In the track frame of a robot, five coil springs push up against one member that ties two side plates together.

Datum: the middle of the side plates' 960 mm straight run, at the height where the springs' seats bear. Lower down, the plates reach further forward than back, so their overall length has another middle.
- The side plates are 6 mm steel, 50 mm apart, and straight along this height for 480 mm each way.
- The springs stand on the centre line at -420, -210, -10, 210 and 420 mm. Each seat has a 10.03 mm shank, 10 mm long, that is pressed in from below.
- Each spring, with the rubber buffer inside it, pushes up with as much as about 3,200 N.
- Two tensioner arms above come down to 22 mm over the datum. Their tails strike this member's top as a stop.
- Wet, muddy, with constant shaking.
- Yearly need: 120.

A flat bar does the whole job: it spaces the plates, ties them, and takes the springs. I cut it from S235 plate, like steel to like steel for welding, 50 mm wide and 940 mm long. It thus stops 10 mm short of the plates' straight edge at each end.

The seats' shanks settle the thickness. They go in 10 mm, and 12 mm of plate holds them over their full length without their coming out on top, where the tensioners' tails strike.

Strength follows easily. A spring's 3,200 N across the 50 mm gap, with both edges welded, bends a 50 mm length of bar, less its hole, to about 21 MPa.

The five 10 mm holes are reamed after welding, because the press fit is only 0.03 mm and the weld's heat would spoil it.

The part in FreeCAD (millimetres):

```python
"""Frame rail."""

import FreeCAD as App
import Part
from FreeCAD import Vector

ROAD_Y = (-450, -240, -40, 240, 450)
FRAME_GAP = 50
FRAME_Y = 480
RAIL_T = 12
SWING_REACH = 110
SWING_WAYS = [1 if y < 0 else -1 for y in ROAD_Y]  # the rear arms trail, the front ones lead
PIVOT_Y = [y + way * SWING_REACH for y, way in zip(ROAD_Y, SWING_WAYS)]
SPRING_LEVER = 80
SPRING_Y = [y - way * SPRING_LEVER for y, way in zip(PIVOT_Y, SWING_WAYS)]


rail = Part.makeBox(FRAME_GAP, 2 * (FRAME_Y - 10), RAIL_T, Vector(-FRAME_GAP / 2, 10 - FRAME_Y, 0))
holes = [Part.makeCylinder(10 / 2, RAIL_T + 2, Vector(0, y, -1)) for y in SPRING_Y]

result = rail.cut(holes)
Part.show(result)
```
